- Passes a push from outside through a thin roof to the channel switch of a small quadcopter's video transmitter.
- Datum: top of the switch's key at rest, heights upward.
- Key: 1.4 mm across, travel 0.2 mm, force 1.6 N. The switch's case lies 0.3 below the datum.
- Roof: a 2.1 mm hole through a guide whose lower face, 3.5 mm across, is at 0.9. The outer skin is at 4.4 over the hole's centre and slopes away.
- Put in from inside before the switch is mounted; it must not fall out afterwards.
- The craft often lies upside down on a flat floor, which must not press the switch.
- Dry, indoors. 3,000 a year.

A loose plunger that slides in plastic wants low friction, and its shape is fully round. I turn it from acetal rod in one set-up and part it off, which needs no mould.

The stem is 1.8 mm, with 0.3 play in the hole so that it cannot bind. A flange 2.8 mm across cannot pass the 2.1 mm hole, so the button stays captive. At 0.6 thick it leaves 0.3 of free lift under the guide. Pressed by the full 0.2, it still clears the switch's case by 0.1.

The whole piece is 3.9 mm high. Its top then lies 0.5 under the skin at the hole's centre, so a flat floor meets the roof first. A pen tip reaches it; a bare fingertip is to be tested. The top edge has a 0.3 chamfer, because the roof slopes and a sharp corner would come closest to the floor.

The model, in build123d:

```python
"""Button."""

import math
from build123d import *

BUTTON_D = 1.8
BUTTON_TOP = 30.5
BUTTON_EDGE = 0.3
BUTTON_FLANGE_D = 2.8
BUTTON_FLANGE_T = 0.6
VTX_Z = 24.4
VTX_T = 0.8
VTX_TOP = VTX_Z + VTX_T
SWITCH_KEY_Z, SWITCH_KEY_H = 0.6, 0.8
BUTTON_Z = VTX_TOP + SWITCH_KEY_Z + SWITCH_KEY_H


def tan(degrees):
    return math.tan(math.radians(degrees))


def rod(d, z0, z1, at=(0, 0), taper=0.0):
    """An upright round from z0 to z1 that narrows by taper on its way."""
    end = d / 2 - abs(z1 - z0) * tan(taper)
    plane = Plane((*at, z0), z_dir=(0, 0, math.copysign(1, z1 - z0)))
    return Solid.make_cone(d / 2, end, abs(z1 - z0), plane) if taper else Solid.make_cylinder(d / 2, abs(z1 - z0), plane)


with BuildPart() as button:
    add(rod(BUTTON_FLANGE_D, 0, BUTTON_FLANGE_T))
    add(rod(BUTTON_D, BUTTON_FLANGE_T, BUTTON_TOP - BUTTON_Z))
    chamfer(button.edges().group_by(Axis.Z)[-1], BUTTON_EDGE)

result = button.part
```
